Roof of a delivery robot's cabinet, 0.9 m up, under its head. Low weight helps stability. Datum: robot centre, front −y, mm.
- Posts below, M6: (±197, −45), (±197, 180).
- Door rods end in M6 studs that enter from below: (±196, −152), (±209, −185.3).
- Door gearmotors on top: 6 mm shafts pass down at (±200.5, −120.3), their gears 32 from the first rods. M3 screws: ±9 across, 9 ahead and 24 behind each shaft.
- Hung below, M3, heads flush on top: (±85, −155.5), (±111, −155.5), (±150, −133), (±186, −190), (±60, −236), (±170, −235).
- Head, M4 from below: (±160, −100), (±155, 150); level push 140 N.
- Computer, M4 from above: 142 × 75 about (−70, 115). Circuit board: 160 × 90 about (0, −15).
- Cable openings: 36 at (50, 213), 22 at (±199, 25).
- Room: 444 × 494, R57.

Weight this high costs stability, so the plate is 4 mm aluminium 5052: about 2.2 kg, where 3 mm steel would weigh 5. It is laser cut flat, 434 × 493 mm, and anodised.

The gears decide how it is drilled. Their centres must keep 32 mm, so the holes for rods and motors come from one jig. Rod holes are 6.1 mm, with a 7.2 mm cone underneath, because all four studs have to find their holes at once when the plate is lowered.

At 4 mm the sheet takes the M3 countersinks, 1.7 mm deep, and still has a straight hole under each head. It also gives the computer's M4 threads more than five turns. The circuit board stands on pressed-in standoffs, in 4.2 mm holes.

Motor shafts pass through 8 mm holes, 1 mm clear all round, so the motors are placed by their screws alone. The 3.4 mm holes leave these screws 0.2 mm of play each way, nearly all of the 0.25 mm between the gears' tooth tips and roots, so a gauge holds shaft and rod hole 32 mm apart while they are tightened.

CAD program (FreeCAD, mm):

```python
"""Top plate."""

import FreeCAD as App
import Part
from FreeCAD import Vector
from math import cos, radians, sin

DEPTH = 500
CORNER = 60
SIDES = (1, -1)
TRUNK_AT = (50, 213)
TRUNK_HOLE = 36
SHELF_T = 4
PLATE_HALF_W, PLATE_INSET = 217, 3.5
POST_X = 197
POST_YS = (-45, 180)
LEAD_AT, LEAD_HOLE = (199, 25), 22  # way of the door leads
DOOR_SWING = 100
PIVOT_X = 196
PIVOT_Y = -152
ROD_D = 10
ARM_FRONT = 2
STOP_ROD_R = 35
MODULE = 1
WHEEL_TEETH = 40
PINION_TEETH = 24
MOTOR_ANGLE = 82
GEAR_CENTRES = MODULE * (WHEEL_TEETH + PINION_TEETH) / 2
MOTOR_X, MOTOR_Y = PIVOT_X + GEAR_CENTRES * cos(radians(MOTOR_ANGLE)), PIVOT_Y + GEAR_CENTRES * sin(radians(MOTOR_ANGLE))
MOTOR_HOLES = [(x, y) for x in (-9, 9) for y in (-9, 24)]  # 370-size worm gearmotor, 18 x 33
LATCH_X = 98
LATCH_Y = -155.5
LATCH_PITCH = 26
SENSOR_PLACES = ((150, -133, 90), (186, -190, 180))  # x, y and heading of the lead: arm shut, arm open
PILLARS = [(s * x, y) for x, y in ((160, -100), (155, 150)) for s in SIDES]
COMPUTER_AT = (-70, 115)
COMPUTER_PITCH = (142, 75)
DOOR_BOARD_AT = (0, -15)
DOOR_BOARD_PITCH = (160, 90)
CLEAR = {3: 3.4, 4: 4.5, 5: 5.5, 6: 6.6}  # ISO 273 medium
STANDOFF_HOLE = 4.2
CSK_M3 = 6.72
STUD_HOLE = 6.1
STUD_LEAD_IN = 7.2
UP = Vector(0, 0, 1)
DOWN = Vector(0, 0, -1)


def both(*spots):
    """Each spot, and its twin on the left side."""
    return [(s * x, *rest) for x, *rest in spots for s in SIDES]


def corners(x, y, about=(0, 0)):
    return [(about[0] + a * x, about[1] + b * y) for b in (-1, 1) for a in SIDES]


def polar(r, angle, about=(0, 0)):
    return about[0] + r * cos(radians(angle)), about[1] + r * sin(radians(angle))


POSTS = both(*[(POST_X, y) for y in POST_YS])
PIVOTS = both((PIVOT_X, PIVOT_Y))
STOP_RODS = both(polar(ARM_FRONT + ROD_D / 2, DOOR_SWING - 90, polar(STOP_ROD_R, 180 + DOOR_SWING, PIVOTS[0])))
STRIP_SCREWS = both((60, -236), (170, -235))
MOTOR_SCREWS = both(*[(MOTOR_X + x, MOTOR_Y + y) for x, y in MOTOR_HOLES])
LATCH_SCREWS = both(*[(LATCH_X + s * LATCH_PITCH / 2, LATCH_Y) for s in SIDES])
SENSOR_SCREWS = both(*[(x, y) for x, y, _ in SENSOR_PLACES])
SUNK_SCREWS = LATCH_SCREWS + SENSOR_SCREWS + STRIP_SCREWS
COMPUTER_HOLES = corners(COMPUTER_PITCH[0] / 2, COMPUTER_PITCH[1] / 2, COMPUTER_AT)
DOOR_BOARD_HOLES = corners(DOOR_BOARD_PITCH[0] / 2, DOOR_BOARD_PITCH[1] / 2, DOOR_BOARD_AT)


def pin(point, way, d, length):
    return Part.makeCylinder(d / 2, length, point, way)


def punched(z0, z1, *groups):
    """Upright holes; each group is a diameter and its places."""
    return [pin(Vector(x, y, z0), UP, d, z1 - z0) for d, spots in groups for x, y in spots]


def countersunk(point, way, d, head):
    """A hole through the plate that runs that way from a 90 degree countersink at the point."""
    return pin(point, way, d, SHELF_T).fuse(Part.makeCone(head / 2, 0, head / 2, point, way))


def plate_blank():
    width, depth = 2 * PLATE_HALF_W, DEPTH - 2 * PLATE_INSET
    blank = Part.makeBox(width, depth, SHELF_T, Vector(-width / 2, -depth / 2, 0))
    upright = [e for e in blank.Edges if e.BoundBox.ZLength > SHELF_T / 2]
    return blank.makeFillet(CORNER - PLATE_INSET, upright)


def drive_plate():
    """The plate with the holes for the drives, rods, latches, sensors and trim of the doors under it; z = 0 is its underside."""
    plate = plate_blank()
    plate = plate.cut(punched(0, SHELF_T, (8, both((MOTOR_X, MOTOR_Y))), (CLEAR[3], MOTOR_SCREWS), (LEAD_HOLE, both(LEAD_AT))))
    plate = plate.cut([countersunk(Vector(x, y, 0), UP, STUD_HOLE, STUD_LEAD_IN) for x, y in PIVOTS + STOP_RODS])
    return plate.cut([countersunk(Vector(x, y, SHELF_T), DOWN, CLEAR[3], CSK_M3) for x, y in SUNK_SCREWS])


plate = drive_plate()
plate = plate.cut(punched(0, SHELF_T, (CLEAR[6], POSTS), (CLEAR[4], PILLARS), (4, COMPUTER_HOLES), (STANDOFF_HOLE, DOOR_BOARD_HOLES), (TRUNK_HOLE, [TRUNK_AT])))

result = plate.removeSplitter()
Part.show(result)
```
